- Two suspension springs push a loose steel bridge upward inside a tug robot. This part anchors the bridge to a bulkhead. It must come out when a drive is serviced.
- Datum: the bulkhead's front face, on the centreline, at the height of the bridge's underside.
- Two M8 x 110 bolts come down through the bridge at x = ±108, 35 mm ahead of the bulkhead. Nobody can reach a nut under them.
- The bulkhead is 4 mm thick, with 6.6 mm holes at x = ±40 and ±100, 33 mm below the datum. M6 x 10 screws come from behind.
- The springs' guides, 43 mm across, stand at x = ±140, 35 mm ahead of the bulkhead.
- Electronics reach up to 25 mm below the datum between x = ±75, from 30 mm ahead of the bulkhead.
- Upward pull: 473 N a bolt at rest, 1,300 N on one bolt when the arm on its side is on its stop.
- 150 a year.

An angle does the job: one leg on the bulkhead, one under the bridge. It is laser-cut from 6 mm S235, folded once with an 8 mm inside radius, tapped and powder coated.

All threads are in the bracket itself, since nuts would be out of reach. Six millimetres holds an M8 thread at 1,300 N, and an M6 x 10 screw through the bulkhead fills the plate exactly.

The width is 232 mm. That takes in the bolts at ±108 and leaves 2.5 mm to the spring guides. The upper leg reaches 50 mm forward, 15 mm beyond the bolts, and its underside lies 6 mm down, well above the electronics.

The bolts pull 32 mm from the middle of the upright leg. Even if only 40 mm of width works at each bolt, 1,300 x 32 / 240 gives 173 MPa, below the steel's 235.

The part in CadQuery (millimetres):

```python
"""Bridge bracket. It is screwed to the middle bulkhead before the springs go in, and comes off after them.

The origin lies on the floor under the drive axle, with the front at -y and z up; the brief's datum is at (0, 120, 217)."""

import cadquery as cq

MIDDLE_Y = 120
SPRING_Y = 85
BRIDGE_Z = 217
DRAW_X = 108
BRIDGE_BRACKET_X, BRIDGE_BRACKET_T, BRIDGE_FRONT, BRIDGE_FOOT = 116, 6, 70, 170
BRIDGE_SCREWS = [(x, 184) for x in (-100, -40, 40, 100)]

SIDES = (1, -1)
DRAW_BOLTS = [(s * DRAW_X, SPRING_Y) for s in SIDES]

t = BRIDGE_BRACKET_T
bracket = (
    cq.Workplane("YZ")
    .polyline([
        (MIDDLE_Y, BRIDGE_FOOT),
        (MIDDLE_Y, BRIDGE_Z),
        (BRIDGE_FRONT, BRIDGE_Z),
        (BRIDGE_FRONT, BRIDGE_Z - t),
        (MIDDLE_Y - t, BRIDGE_Z - t),
        (MIDDLE_Y - t, BRIDGE_FOOT),
    ])
    .close()
    .extrude(BRIDGE_BRACKET_X, both=True)
)

# the bend, with the inside radius 8
bracket = bracket.edges(cq.selectors.NearestToPointSelector((0, MIDDLE_Y - t, BRIDGE_Z - t))).fillet(8)
bracket = bracket.edges(cq.selectors.NearestToPointSelector((0, MIDDLE_Y, BRIDGE_Z))).fillet(8 + t)

bracket = (
    bracket
    .copyWorkplane(cq.Workplane("XY", origin=(0, 0, BRIDGE_Z)))
    .pushPoints(DRAW_BOLTS)
    .hole(8, t)
    .copyWorkplane(cq.Workplane("XZ", origin=(0, MIDDLE_Y - t, 0)))
    .pushPoints(BRIDGE_SCREWS)
    .hole(6, t)
)

result = bracket
```
